- Carries the electrode holder under a pneumatic slide, and brings it current and cooling water.
- Datum: the electrode's axis, and the face on which the holder's socket seals, z = 0 upwards.
- Above: the slide's insulating sheet, 170 × 80 mm, with M8 screws at x = ±36, y = ±27.
- Below: the socket, 70 mm across, four M6 on a 50 mm circle, sealed by an O ring of 20 mm inside diameter. A 5 mm water tube stands up out of it to z = 19.5. Water goes down inside the tube and comes back round it.
- To one side, below: a copper bar 60 mm wide, M8 at x = 162 and 235.
- Both hoses come from the rear, G1/8.
- A current meter needs two connections.
- 3.9 kN upwards; 2.7 kA rms.
- 12 a year.

Most of the work on this piece is drilling and tapping, and brass takes both far more cleanly than copper. The cost is resistance: 162 mm of an 80 × 30 mm section is about 4.5 µΩ, or 33 W at 2.7 kA, which the water carries off.

Thirty millimetres of height lets the two water ways lie one above the other. The return collects in a 16 mm well, 12 mm deep, inside the O ring. Above the well a 5.1 mm bore fits closely round the tube and separates the flows, and the inlet way crosses just over the tube's end. Both ways run out to G1/8 threads at the rear.

The bar is 345 mm long, from 90 mm beyond the axis on one side to 255 on the other, which gives the copper bar a long seat. The weld force goes straight up into the slide. Two M6 threads in the front face take the meter's leads. They stand at x = 70 and 120, where the brass carries all the current and the 50 mm between them have about 1.4 µΩ. In line with the copper bar's screws, at x = 162 and 235, the meter would read wrongly: over that seat the copper takes about half the current, and the share shifts with the state of the joint. All of it is milled and drilled from one block.

The model, in CadQuery:

```python
"""Electrode bar."""

import math
import cadquery as cq

G18 = 9.728
PITCH = {6: 1, 8: 1.25, G18: 0.907}
TAP_DRILL = {6: 5, 8: 6.8, G18: 8.8}
BAR_X, BAR_W, BAR_T = (-90, 255), 80, 30
BAR_INLET, BAR_OUTLET, BAR_WELL, ANGLE_SCREWS = (-2, 22.5), (7, 7.5), (16, 12), (162, 235)  # water ways
METER_SCREWS = (70, 120)  # between socket and copper bar, where the brass carries all the current
WATER_TUBE = (5, 0.5, 270)


def tap(m, depth):
    """Tapped holes; a blind one is drilled three pitches deeper."""
    return TAP_DRILL[m], m, depth, depth + math.ceil(3 * PITCH[m])


top = cq.Workplane("XY", origin=(0, 0, BAR_T))
bottom = cq.Workplane(cq.Plane(origin=(0, 0, 0), xDir=(1, 0, 0), normal=(0, 0, -1)))
front = cq.Workplane("XZ", origin=(0, -BAR_W / 2, 0))
back = cq.Workplane(cq.Plane(origin=(0, BAR_W / 2, 0), xDir=(-1, 0, 0), normal=(0, 1, 0)))
water_ports = [(-x, z) for x, z in (BAR_INLET, BAR_OUTLET)]

bar = (
    cq.Workplane("XY", origin=(BAR_X[0], 0, 0))
    .box(BAR_X[1] - BAR_X[0], BAR_W, BAR_T, centered=(False, True, False))
    .copyWorkplane(top)
    .rarray(72, 54, 2, 2)
    .cboreHole(*tap(8, 16))
    .copyWorkplane(bottom)
    .pushPoints([(x, 0) for x in ANGLE_SCREWS])
    .cboreHole(*tap(8, 18))
    .copyWorkplane(front)
    .pushPoints([(x, BAR_T / 2) for x in METER_SCREWS])  # for a meter's leads
    .cboreHole(*tap(6, 10))
    .copyWorkplane(bottom)
    .polarArray(25, 45, 360, 4)
    .cboreHole(*tap(6, 12))
    # water goes down the inner tube and comes back round it
    .copyWorkplane(bottom)
    .pushPoints([(0, 0)])
    .cboreHole(WATER_TUBE[0] + 0.1, *BAR_WELL, BAR_INLET[1] + 4.5)
    .copyWorkplane(back)
    .pushPoints(water_ports)
    .hole(5.5, BAR_W / 2 + 10)
    .copyWorkplane(back)
    .pushPoints(water_ports)
    .cboreHole(*tap(G18, 9))
)

result = bar
```
